The neutral bar of a 400 V trunking section, insulated for 1000 V and 8 kV impulse, needs a cover that passes heat well and slides on its neighbours under an average of 0.65 MPa, and 1.7 at the peaks, at about 103 °C. The bar is 95 x 4.76 mm with 0.5 edge radii and 1500 long, and steps sideways by 24.48 near both ends, with 5 mm inside bends; the last 60 at each tip must stay bare for the joint. In the stack another 0.5 mm of film lies against each face, and 1.0 in all is wanted; 1,200 bars are wrapped a year.

The neighbours supply half of the 1.0 mm, so this cover is 0.5 mm thick: two layers of polyester film, each 0.25 mm with its adhesive. Two layers also mean that a pinhole in one is backed by the other. A thicker cover would only add to the heat path.

The film is wound on the finished bar, so it follows both offsets, and is bonded to it. Sliding then takes place between film and film, never between film and copper. Polyester of class 130 °C leaves 27 K above the working temperature.

The wrap stops 63 mm from each tip, which leaves the joint's 60 mm bare with 3 mm to spare for winding.

CAD program (build123d, mm):

```python
"""Neutral wrap."""

from math import radians, tan
from build123d import *

LENGTH = 1270
END = LENGTH / 2
BAR_H = 95
BAR_T = 4.76  # half-hard stock strip, 3/16 inch
BAR_R = 0.5  # the strip's eased edges spare the film
BLADE_PITCH = 18
BLADE_OUT = 115
BAR_END = END + BLADE_OUT
FAN_Y = END - 75  # where the offsets run out into the blades
FAN_ANGLE = 25
FAN_R = 5  # inside the bends
WRAP_T = 0.5  # two layers of polyester film with their adhesive
WRAP_END = END + 52
WRAP_W = BAR_T + 2 * WRAP_T
STACK_PITCH = WRAP_W


def bar_path(place, half):
    """Corners of a bar's middle line. place counts bars from the centre one; x = 0 is its plane in the stack."""
    offset = place * (BLADE_PITCH - STACK_PITCH)
    start = FAN_Y - abs(offset) / tan(radians(FAN_ANGLE))
    far = [(0, start), (offset, FAN_Y), (offset, half)] if place else [(0, half)]
    return [(x, -y) for x, y in reversed(far)] + far


def bar_body(place, half, cover=0):
    """The bar's section, grown by cover, along its middle line."""
    corners = bar_path(place, half)
    with BuildPart() as body:
        with BuildLine():
            FilletPolyline(corners, radius=FAN_R + BAR_T / 2) if place else Line(corners)
        with BuildSketch(Plane.XZ.offset(half)):
            with Locations((corners[0][0], 0)):
                RectangleRounded(BAR_T + 2 * cover, BAR_H + 2 * cover, BAR_R + cover)
        sweep()
    return body.part


place = 2

with BuildPart() as wrap:
    add(bar_body(place, WRAP_END, WRAP_T))
    add(bar_body(place, BAR_END), mode=Mode.SUBTRACT)

result = wrap.part
```
